A spraying drone stands on four tubular legs that lean outward by 12.5 degrees, and this part fixes the top of one leg under the level frame plate. The datum is the point where the leg's axis meets the plate's underside: four M4 screws come down on a 40 mm circle round it, one each to front, rear, inboard and outboard, and reach 6 mm below the plate. Down the leg's axis, the 18 mm tube starts at 7 mm and is crossed by an M3 screw at 32 mm, which lies in the plane of the lean. A hard landing pushes straight up with 240 N at the foot, 420 mm down the leg, which may slide on wet ground; 1,200 are needed a year.

If the foot slides, 240 × sin 12.5° = 52 N bends the leg, so the socket needs a long grip and a broad foot. It is turned from 6061-T6 bar about the leg's axis, and then the flange's top is milled at 12.5 degrees to meet the plate.

The boss is 25 mm across with an 18.1 mm bore, and holds 37 mm of the tube. At its root 52 N × 0.407 m = 21 N m makes 19 MPa. A step down to 14 mm is the tube's seat. The M3 screw passes the outer wall freely and threads into the inner one.

The 50 mm flange is a wedge after the cut, about 5.5 mm thick at the outboard rim and 16.5 mm inboard. Three threads go right through. The inboard one leans toward the flange's rim, so it ends blind at 7.5 mm.

CAD program (CadQuery, mm):

```python
"""Leg socket. Along the leg; the flange's top is cut at the splay."""

import math
import cadquery as cq

CLEAR = {3: 3.4, 4: 4.5, 5: 5.5}  # clearance holes for screws
PITCH = {3: 0.5, 4: 0.7, 5: 0.8}
LEAD_IN = 0.5
GEAR_D, SPLAY = 18, 12.5
SOCKET_D, SOCKET_L, SOCKET_SCREW = 25, 44, 32
SOCKET_FLANGE, SOCKET_T, SOCKET_SEAT, SOCKET_VENT, SOCKET_RISE, SOCKET_PCD = 50, 11, 7, 14, 6, 40
SOCKET_TAP = 7.5  # the inboard thread leans toward the flange's rim, and ends blind


def turned(profile):
    """A solid of revolution about z, from (radius, z) points."""
    return cq.Workplane("XZ").polyline(profile).close().revolve(360, (0, 0, 0), (0, 1, 0))


def blind_thread(plane, d, x, y, depth):
    """A tapped hole along z, with its core hole three pitches deeper."""
    thread = cq.Workplane(plane).center(x, y).circle(d / 2).extrude(-depth)
    core = cq.Workplane(plane).center(x, y).circle((d - PITCH[d]) / 2).extrude(-depth - 3 * PITCH[d])
    return thread.union(core)


SOCKET_FACE = cq.Plane(
    origin=(0, 0, 0),
    xDir=(1, 0, 0),
    normal=(0, math.sin(math.radians(SPLAY)), math.cos(math.radians(SPLAY))),
)
SOCKET_R = SOCKET_PCD / 2
SOCKET_THROUGH, SOCKET_BLIND = [(SOCKET_R, 0), (0, SOCKET_R), (-SOCKET_R, 0)], (0, -SOCKET_R)


def leg_socket_profile():
    r, flange, bore, c = SOCKET_D / 2, SOCKET_FLANGE / 2, GEAR_D / 2 + 0.05, LEAD_IN
    return [(bore + c, -SOCKET_L), (r - c, -SOCKET_L), (r, c - SOCKET_L), (r, -SOCKET_T - 2), (r + 2, -SOCKET_T),
            (flange - c, -SOCKET_T), (flange, c - SOCKET_T), (flange, SOCKET_RISE),
            (SOCKET_VENT / 2, SOCKET_RISE), (SOCKET_VENT / 2, -SOCKET_SEAT), (bore, -SOCKET_SEAT), (bore, c - SOCKET_L)]


r = SOCKET_D / 2
above = cq.Workplane(SOCKET_FACE).rect(2 * SOCKET_FLANGE, 2 * SOCKET_FLANGE).extrude(SOCKET_FLANGE)
through = cq.Workplane(SOCKET_FACE).pushPoints(SOCKET_THROUGH).circle(4 / 2).extrude(-SOCKET_T - SOCKET_RISE - 1)
screw_clearance = cq.Workplane("XZ").center(0, -SOCKET_SCREW).circle(CLEAR[3] / 2).extrude(-r - 1)
screw_thread = cq.Workplane("XZ").center(0, -SOCKET_SCREW).circle(3 / 2).extrude(r + 1)

result = (
    turned(leg_socket_profile())
    .cut(above)
    .cut(through)
    .cut(blind_thread(SOCKET_FACE, 4, *SOCKET_BLIND, SOCKET_TAP))
    .cut(screw_clearance)
    .cut(screw_thread)
)
```
